Design the plate that bolts a servo motor to its press and carries the shaft's front bearing. Datum is the mounting face, positive into the motor.

The press has a recess for a pilot 80 j6, 3 high, and four M6 screws on a 100 circle at 45°; its face is 90 square. The bearing, 17 x 40 x 12, starts at 8.5 and carries 593 N radially and 230 N axially. A clamp ring with four M3 screws on a 48 circle, at 0, 90, 180 and 270°, holds it from behind. A shaft seal, 24 outside and 7 wide, starts at -2.7. Between them a circlip is opened over a 17 mm journal.

Behind the plate, at 10, lies a collar with a 58 bore, M4 threads on a 92 circle at 57, 147, 237 and 327°, and a 3 mm dowel standing out 4 at x -23.5, y 34 (seen from the rear). Splash must stay out. Yearly need: 1,200.

Pilot, seal bore and bearing seat are all round about one axis, so the plate is turned on both sides from square aluminium 6061-T6 bar, then drilled, tapped and milled along its rear edges.

The flange is 10 thick. A spigot of 57.95 runs on to 20.3 and gives the bearing a seat 11.8 long. The outer ring thus stands 0.2 proud, and the clamp ring presses on it before it meets the plate. The ring's other side rests on a shoulder with a 34 bore, which is also the room in which the circlip opens.

An O-ring groove 0.75 deep in the spigot squeezes 1 mm cord by 22% in the collar. The M4 heads sink 4 deep in 9 mm counterbores, outside the pilot and under the mounting face. That face is relieved by 0.2 out to 89 diameter, so it bears at its corners. The rear edges fall away by up to 1.5 at the middle of each side.

CAD program (build123d, mm):

```python
"""Front plate."""

import math
from build123d import *

FLANGE = 90
FLANGE_CORNER_D = 116
PILOT_D, PILOT_H = 80, 3
MOUNT_CIRCLE, MOUNT_D = 100, 7
MOUNT_ANGLES = (45, 135, 225, 315)
RELIEF_D, RELIEF_H = 89, 0.2  # the face bears on its corners
PLATE_T = 10
SEAM_GAPE = 1.5  # the plate's rear edges fall away at the middle of each side
SCREW_CIRCLE, SCREW_LEAD = 92, 12
SCREW_ANGLES = tuple(a + SCREW_LEAD for a in MOUNT_ANGLES)
SCREW_CLEAR_D = 4.5
SCREW_SINK_D = 9
SCREW_SINK = 4
LEAD_IN = 0.5
EDGE_BREAK = 0.3
DRILL_POINT = 0.18  # of the diameter, at 140 degrees
TAP_RUN = 1.5  # drilled hole left under a tap
SMALL_D = 3
SMALL_PITCH = 0.5
SPIGOT_PLAY = 0.05  # off the rear spigot's diameter
SEAL_OD = 24
FRONT_BEARING = (17, 40, 12)
FRONT_BEARING_AT = 8.5
FRONT_BEARING_END = FRONT_BEARING_AT + FRONT_BEARING[2]
CLIP_ROOM_D, CLIP_ROOM_AT = 34, 5
RETAINER_DRAW = 0.2
RETAINER_HOLES_D, RETAINER_ANGLES, RETAINER_TAP_DEPTH = 48, (0, 90, 180, 270), 7
PLATE_SPIGOT_D, PLATE_SPIGOT_END = 58, FRONT_BEARING_END - RETAINER_DRAW
RING_DEPTH = 0.75
RING_W = 1.3
PLATE_RING_AT = 12
DOWEL_D = 3
DOWEL_XY = (-23.5, 34)
DOWEL_DEPTH = 5.5
DOWEL_SLIP = 0.03
UP = (Align.CENTER, Align.CENTER, Align.MIN)
DOWN = (Align.CENTER, Align.CENTER, Align.MAX)


def polar(radius, angle):
    return radius * math.cos(math.radians(angle)), radius * math.sin(math.radians(angle))


def on_circle(diameter, angles):
    return [polar(diameter / 2, a) for a in angles]


def half_section(*outlines):
    """The face between (diameter, z) points, to be revolved about z."""
    with BuildSketch(Plane.XZ) as section:
        Polygon(*[(d / 2, z) for outline in outlines for d, z in outline], align=None)
    return section.sketch


def groove(mouth_d, floor_d, z, width):
    return half_section([(mouth_d, z), (floor_d, z), (floor_d, z + width), (mouth_d, z + width)])


def blind_hole(diameter, depth, thread=None):
    """A drilled hole from z = 0 down, with the drill's point; thread: (diameter, depth) of a tap in it."""
    mouth = [(thread[0], 0), (thread[0], -thread[1]), (diameter, -thread[1])] if thread else [(diameter, 0)]
    with BuildPart(mode=Mode.PRIVATE) as hole:
        revolve(half_section([(0, 0), *mouth, (diameter, -depth), (0, -depth - DRILL_POINT * diameter)]), Axis.Z)
    return hole.part


def flange_outline():
    with BuildSketch() as outline:
        Rectangle(FLANGE, FLANGE)
        Circle(FLANGE_CORNER_D / 2, mode=Mode.INTERSECT)
        with Locations(*on_circle(MOUNT_CIRCLE, MOUNT_ANGLES)):
            Circle(MOUNT_D / 2, mode=Mode.SUBTRACT)
    return outline.sketch


SIDE_HALF = math.sqrt(FLANGE_CORNER_D**2 - FLANGE**2) / 2
GAPE_R = (SIDE_HALF**2 + SEAM_GAPE**2) / (2 * SEAM_GAPE)  # the arc that the gape follows from corner to corner
PLATE_SPIGOT = PLATE_SPIGOT_D - SPIGOT_PLAY
DOWEL_HOLE_D = DOWEL_D + DOWEL_SLIP
PLATE_FRONT = [(PILOT_D - 2 * LEAD_IN, -PILOT_H), (PILOT_D, LEAD_IN - PILOT_H), (PILOT_D, 0), (FLANGE_CORNER_D, 0), (FLANGE_CORNER_D, PLATE_T)]
PLATE_REAR = [(PLATE_SPIGOT - 2 * LEAD_IN, PLATE_SPIGOT_END), (PLATE_SPIGOT, PLATE_SPIGOT_END - LEAD_IN), (PLATE_SPIGOT, PLATE_T)]
PLATE_BORE = [(FRONT_BEARING[1] + 2 * LEAD_IN, PLATE_SPIGOT_END), (FRONT_BEARING[1], PLATE_SPIGOT_END - LEAD_IN), (FRONT_BEARING[1], FRONT_BEARING_AT),
              (CLIP_ROOM_D, FRONT_BEARING_AT), (CLIP_ROOM_D, CLIP_ROOM_AT), (SEAL_OD, CLIP_ROOM_AT)]
PLATE_MOUTH = [(SEAL_OD + 2 * EDGE_BREAK, -PILOT_H), (SEAL_OD, EDGE_BREAK - PILOT_H)]

with BuildPart() as plate:
    revolve(half_section(PLATE_FRONT, PLATE_REAR[::-1], PLATE_BORE, PLATE_MOUTH[::-1]), Axis.Z)
    revolve(groove(PLATE_SPIGOT, PLATE_SPIGOT - 2 * RING_DEPTH, PLATE_RING_AT, RING_W), Axis.Z, mode=Mode.SUBTRACT)
    revolve(groove(PILOT_D, RELIEF_D, 0, RELIEF_H), Axis.Z, mode=Mode.SUBTRACT)
    extrude(flange_outline(), amount=PLATE_SPIGOT_END, both=True, mode=Mode.INTERSECT)
    chamfer(plate.faces().filter_by(Plane.XY).group_by(Axis.Z)[1][0].outer_wire().edges(), EDGE_BREAK)
    with Locations((0, 0, PLATE_T)):
        with PolarLocations(FLANGE / 2 - SEAM_GAPE + GAPE_R, 4):
            Cone(GAPE_R - 2 * SEAM_GAPE, GAPE_R, 2 * SEAM_GAPE, align=DOWN, mode=Mode.SUBTRACT)
    with Locations(*on_circle(SCREW_CIRCLE, SCREW_ANGLES)):
        Cylinder(SCREW_CLEAR_D / 2, PLATE_T, align=UP, mode=Mode.SUBTRACT)
        Cylinder(SCREW_SINK_D / 2, SCREW_SINK, align=UP, mode=Mode.SUBTRACT)
    for circle, angles, diameter in ((MOUNT_CIRCLE, MOUNT_ANGLES, MOUNT_D), (SCREW_CIRCLE, SCREW_ANGLES, SCREW_SINK_D)):
        with Locations(*on_circle(circle, angles)):
            Cone(diameter / 2 + EDGE_BREAK, 0, diameter / 2 + EDGE_BREAK, align=UP, mode=Mode.SUBTRACT)
    with Locations((*DOWEL_XY, PLATE_T)):
        add(blind_hole(DOWEL_HOLE_D, DOWEL_DEPTH), mode=Mode.SUBTRACT)
    with Locations(*[(x, y, PLATE_SPIGOT_END) for x, y in on_circle(RETAINER_HOLES_D, RETAINER_ANGLES)]):
        add(blind_hole(SMALL_D - SMALL_PITCH, RETAINER_TAP_DEPTH + TAP_RUN, (SMALL_D, RETAINER_TAP_DEPTH)), mode=Mode.SUBTRACT)

result = plate.part
```
